- Driven gear on a hollow shaft in a robot's wrist drive.
- Datum: the front face of a snap ring on the shaft, z = 0. A washer closes the space at z = 21.
- Shaft: 30 mm diameter tube. Key 6 × 4 × 18 from z = 1.5 to 19.5, standing 1.5 mm proud.
- Washer: 34 mm outside.
- Pinion: module 2, 40 teeth, 20°, centre distance 100 mm, face from z = −1 to 17.
- Housing room: 130 mm bore.
- Torque: 46 N m at peak, reversing; 2,430 rpm.
- Must slide on by hand, after the shaft is in place.
- Grease all round. 1,500 a year.

With 40 teeth on the pinion and 100 mm between centres, the wheel has 60. It is 124 mm over the tips, which leaves 3 mm to the housing all round.

The teeth are 17 wide, ending level with the pinion. A 44 mm hub adds 4 mm, so the bore is 21 long. It fills the space between ring and washer, and the whole key lies inside it. The bore is 0.04 mm over the shaft, so the wheel slides on by hand.

The low key is the loaded spot: 46 / 0.015 = 3,100 N on 12 mm of straight side, 1.5 high, makes about 170 MPa at peak. Hardened 16MnCr5 takes that, and the 775 N on its teeth. The disc is turned, hobbed and broached, then hardened, with the bore ground last.

CAD program (build123d, mm):

```python
"""J5 wheel. The brief's z = 0 lies at z = 198 here; both count the same way."""

from math import acos, cos, degrees, pi, radians, sin, tan
from typing import NamedTuple
from build123d import *

FRONT = (1, 0, 0)
LEAD_IN = 0.8
SLIP = 0.04  # clearance on the shaft's diameter, added to the bore
KEY = {15: (5, 5, 3), 20: (6, 6, 3.5), 24: (8, 7, 4), 30: (6, 4, 2.5), 35: (10, 8, 5), 50: (6, 6, 3.5)}  # DIN 6885 by shaft: width, height, seat; tubes take a low key
MODULE, BACKLASH = 2, 0.1


def facing(at, out):
    """A frame at `at` whose z axis is `out`."""
    return Location(Plane(at, x_dir=Vector(0, 0, 1).cross(Vector(out)) * out[0] if out[0] else FRONT, z_dir=out))


def polar(r, angle):
    return r * cos(radians(angle)), r * sin(radians(angle))


def spaced(count, start=None):
    return [(180 / count if start is None else start) + 360 * k / count for k in range(count)]


def outline(corners):
    """A face through corners (x, y) or (x, y, radius)."""
    clockwise = sum(a[0] * b[1] - a[1] * b[0] for a, b in zip(corners, [*corners[1:], corners[0]])) < 0
    with BuildSketch() as sketch:
        with BuildLine():
            Polyline(*[c[:2] for c in corners[::-1 if clockwise else 1]], close=True)
        make_face()
        for x, y, r in [c for c in corners if len(c) > 2 and c[2]]:
            fillet(sketch.vertices().sort_by_distance((x, y, 0))[0], r)
    face = sketch.face()
    return face if face.normal_at().Z > 0 else -face


def turned(profile, frame=Location()):
    """A solid of revolution about the frame's z axis, through (r, z) or (r, z, radius)."""
    with BuildPart() as part:
        revolve(Plane.XZ * outline(profile), Axis.Z)
    return frame * part.solid()


def stepped(*steps, lead=LEAD_IN):
    """The profile of a shaft or, with a negative lead, a bore: z, d, z, d, ... z, with a lead-in at both ends."""
    points = [(d / 2, z) for k, d in enumerate(steps[1::2]) for z in (steps[2 * k], steps[2 * k + 2])]
    (r0, z0), (r1, z1) = points[0], points[-1]
    return [(r0 - lead, z0), (r0, z0 + abs(lead)), *points[1:-1], (r1, z1 - abs(lead)), (r1 - lead, z1)] if lead else points


def spindle(outside, inside=None):
    return turned(outside + (inside[::-1] if inside else [(0, outside[-1][1]), (0, outside[0][1])]))


def cutter(cut):
    """The room of one hole: bores have a lead-in at each step, drilled holes a point."""
    profile, top = [(0, 0)], 0
    for d, depth in cut.steps:
        profile += [(d / 2 + LEAD_IN, -top), (d / 2, -top - LEAD_IN)] if cut.kind == "bored" else [(d / 2, -top)]
        profile.append((d / 2, -depth))
        top = depth
    point = 0 if cut.kind in ("bored", "sunk", "grooved") else d / 2 / tan(radians(cut.point / 2))
    return turned(profile + [(0, -top - point)])


def holes(cuts):
    return [facing(at, cut.out) * tool for cut in cuts for tool in [cutter(cut)] for at in cut.places]


def keyway_top(d):
    return d / 2 + KEY[d][1] - KEY[d][2] + 0.3


def keyway(d, z0, z1):
    return Pos(0, -KEY[d][0] / 2, z0) * Solid.make_box(keyway_top(d), KEY[d][0], z1 - z0)


def tooth_flank(module, teeth, backlash):
    """(radius, half angle of the tooth) at the root and at the start, middle and tip of a 20 degree involute."""
    pitch = module * teeth / 2
    base, root, tip = pitch * cos(radians(20)), pitch - 1.25 * module, pitch + module
    involute = lambda r: tan(acos(base / r)) - acos(base / r)
    half = lambda r: degrees((pi * module / 2 - backlash) / 2 / pitch + involute(pitch) - involute(max(r, base)))
    start = max(base, root)
    return [(r, half(r)) for r in (root, start, (3 * start + 2 * tip) / 5, tip)]


def toothed(teeth):
    """The section of a spur gear, with a tooth on +x."""
    flank = tooth_flank(MODULE, teeth, BACKLASH)
    edges = []
    for a in spaced(teeth, 0):
        rise, fall = [polar(r, a - h) for r, h in flank], [polar(r, a + h) for r, h in flank]
        edges += [Edge.make_three_point_arc(*rise[1:]), Edge.make_line(rise[3], fall[3]), Edge.make_three_point_arc(*fall[1:])]
        edges.append(Edge.make_line(fall[0], polar(flank[0][0], a + 360 / teeth - flank[0][1])))
        if flank[1][0] > flank[0][0]:
            edges += [Edge.make_line(*rise[:2]), Edge.make_line(*fall[:2])]
    return Face(Wire(edges))


WRIST_TEETH = {"J4": (40, 60), "J5": (40, 60), "J6": (25, 40)}  # pinion, wheel


class Gear(NamedTuple):
    teeth: int
    face: tuple
    outside: list
    inside: list
    shaft: int = 0  # keyed on this diameter


def tip_d(teeth):
    return MODULE * (teeth + 2)


def wheel(teeth, shaft, z0, z1, hub, end, play=SLIP):
    return Gear(teeth, (z0, z1), stepped(z0, tip_d(teeth), z1, hub, end), stepped(z0, shaft + play, end, lead=-0.5), shaft)


J5_WHEEL = wheel(WRIST_TEETH["J5"][1], 30, 198, 215, 44, 219)
gear = J5_WHEEL
cuts = ()

z0, z1 = gear.face
with BuildPart() as spur:
    add(spindle(gear.outside, gear.inside))
    with BuildSketch(Plane.XY.offset(z0)):
        Circle(tip_d(gear.teeth) / 2 + 1)
        add(toothed(gear.teeth), mode=Mode.SUBTRACT)
    extrude(amount=z1 - z0, mode=Mode.SUBTRACT)
    add(holes(cuts) or keyway(gear.shaft, gear.inside[0][1], gear.inside[-1][1]), mode=Mode.SUBTRACT)

result = spur.part
```
